Two of these in each dock pass 19 V and up to 1 A to a robot that drives on and off every day, so 200,000 are needed a year. Each is held at one end against the underside of a plastic boss with a 1.85 mm pilot hole; from that hole and the boss's face, the robot's flat contact plate, 28 mm square, is centred 67 mm toward the robot and 7.1 mm higher, and the part must reach it through a slot 13 mm wide that runs from 24 to 78 mm out. The robot slides along the part's length from the far end, over floors that may be damp, and must never catch on it. A lead 1.1 mm thick brings the current to the top of the held end, 4.5 mm from the hole on the side away from the robot's plate.

The part has to carry current and be its own spring, so it is a strip of phosphor bronze, 10 x 0.6 mm, nickel plated against damp. A progressive die cuts and bends it.

A flat root with a 2.4 mm hole is screwed to the boss. From it a leaf about 53 mm long rises at 2 degrees, then the strip climbs at 50 degrees to a hump 7 mm long between the corners of its bends, 5.3 mm of it flat, centred under the robot's plate. Beyond the hump it slopes down again at 50 degrees, so the robot's edge rides up and doesn't snag. The bends have a 1.5 mm inner radius, and 1.5 mm is free on each side in the slot. A turn of about 1 degree on the single screw uses that up, so a fixture holds the strip straight in the slot while the screw is tightened.

These are the heights and slopes with the robot docked. A strip made to them would only touch the plate, with no force, so the die forms the free hump higher by the preload. With about 65 mm from the screw's head to the middle of the hump, each millimetre of spring preload gives about 0.22 N and 23 MPa at the root. The preload is 4 mm to start with, which puts the free hump 11.1 mm above the boss's face and gives about 0.9 N and 92 MPa, little for hard phosphor bronze. One more bend lifts it, of 5.3 degrees upward in the leaf, 23.7 mm from the hole. That is a third of the way from the screw's head to the middle of the hump, so the plate presses the hump level as well as down. A straight leaf set steeper would stand 1.8 mm above the boss's face at the slot's near end, and press on the dock's deck, whose underside is only 1.6 mm above that face there; the bent leaf stands 0.7 mm above it. The free strip's far end is 1 mm lower than the robot's plate; beyond about 5 mm of preload it would stand as high and could catch. How much preload to set is to be tested.

The model, in build123d, has the free shape, with the preload:

```python
"""Dock contact, in its free shape. The origin is on the hole's axis at the root's underside, so the boss's face is at z = 0.6; the robot's plate lies toward -x."""

import math
from build123d import *

def pair(*points):
    """Each point on the left and on the right."""
    return [(x, side * y) for x, y in points for side in (1, -1)]


def polar(r, angle, about=(0, 0)):
    return (about[0] + r * math.cos(math.radians(angle)), about[1] + r * math.sin(math.radians(angle)))


def swung(point, about, angle):
    dx, dy = point[0] - about[0], point[1] - about[1]
    return polar(math.hypot(dx, dy), math.degrees(math.atan2(dy, dx)) + angle, about)


DRAFT = 0.6
SMALL_CLEAR = 2.4
BELLY = 10
PLATES = pair((117, 40))
PLATE_T = 0.3
DOCK_X = 214
CONTACT_ROOT, CONTACT_Z, CONTACT_T, CONTACT_W, CONTACT_LIFT, CONTACT_SLOPE, CONTACT_BEND = -30, 2, 0.6, 10, 2, 50, 1.5
CONTACT_PRELOAD, CONTACT_SPRING = 4, 65  # how far the plate presses the hump down; from the screw's head to the hump's middle


def disc(at, d):
    return Face(Wire.make_circle(d / 2, Plane((*at, 0))))


def discs(points, d):
    return [disc(at, d) for at in points]


def poly(*corners):
    """A face through corners (x, y) or (x, y, radius)."""
    if sum(a[0] * b[1] - b[0] * a[1] for a, b in zip(corners, corners[1:] + corners[:1])) < 0:
        corners = corners[::-1]
    face = Face(Wire.make_polygon([(c[0], c[1], 0) for c in corners]))
    for x, y, radius in (c for c in corners if len(c) == 3 and c[2]):
        face = face.fillet_2d(radius, [face.vertices().sort_by_distance((x, y, 0))[0]])
    return face


def listed(shapes):
    return [s for item in shapes for s in listed(item)] if isinstance(shapes, (list, tuple)) else [shapes]


def drawn(sketches, start, end, draft=DRAFT, along="z"):
    """Solids that have the sketches' outline at start and narrow toward end. Along x a sketch is (y, z), along y it is (x, z)."""
    plane, sign = {"z": (Plane.XY, 1), "x": (Plane.YZ, 1), "y": (Plane.XZ, -1)}[along]
    solids = []
    for face in [f for sketch in listed(sketches) for f in sketch.faces()]:
        solid = Solid.extrude(Pos(Z=sign * start) * face, (0, 0, sign * (end - start)))
        if draft:
            sides = [f for f in solid.faces() if abs(f.normal_at().Z) < 0.5]
            solid = solid.draft(sides, Plane((0, 0, sign * start), z_dir=(0, 0, sign * (end - start))), draft)
        solids.append(plane.location * solid)
    return solids


def pad(sketches, start, end, draft=DRAFT, along="z"):
    add(drawn(sketches, start, end, draft, along))


def pocket(sketches, start, end, draft=DRAFT, along="z"):
    add(drawn(sketches, start, end, draft, along), mode=Mode.SUBTRACT)


def bore(points, d, start, end, along="z"):
    pocket(discs(points, d), start, end, 0, along)


def strip(path, t, radius):
    """The section of a strip whose middle runs through path, with bends of that inner radius."""
    sides = []
    for way in (1, -1):
        corners = []
        for k, (x, y) in enumerate(path):
            legs = [math.atan2(b[1] - a[1], b[0] - a[0]) for a, b in zip(path, path[1:])][max(k - 1, 0):k + 1]
            bend = math.remainder(legs[-1] - legs[0], math.tau)
            reach = way * t / 2 / math.cos(bend / 2)
            corners.append((x - reach * math.sin(legs[0] + bend / 2), y + reach * math.cos(legs[0] + bend / 2), (radius + t * (way * bend < 0)) * (len(legs) > 1)))
        sides += corners[::way]
    return poly(*sides)


def contact_path():
    """The middle of a free dock contact, from its root at the origin: flat, along its bent leaf, up, over the hump and down."""
    hump, rise, mid = PLATES[0][0] - DOCK_X - CONTACT_ROOT, BELLY - PLATE_T - CONTACT_Z - CONTACT_T, CONTACT_T / 2
    lift, slope = math.tan(math.radians(CONTACT_LIFT)), math.tan(math.radians(CONTACT_SLOPE))
    leaf = ((-9.5 - hump) * slope - rise) / (slope - lift)
    docked = [(-6 - leaf, mid + leaf * lift), (hump + 3.5, mid + rise), (hump - 3.5, mid + rise),
              (hump - 3.5 - 0.8 * rise / slope, mid + 0.2 * rise)]
    arm = CONTACT_SPRING * 2 / 3  # with the leaf's bend this far from the hump, the plate presses the hump level
    bend, angle = (hump + arm, mid - (hump + arm + 6) * lift), math.degrees(math.atan(CONTACT_PRELOAD / arm))
    return [(6, mid), (-6, mid), bend, *[swung(point, bend, -angle) for point in docked]]


with BuildPart() as part:
    pad(strip(contact_path(), CONTACT_T, CONTACT_BEND), -CONTACT_W / 2, CONTACT_W / 2, 0, "y")
    bore([(0, 0)], SMALL_CLEAR, -1, 1)

result = part.part
```
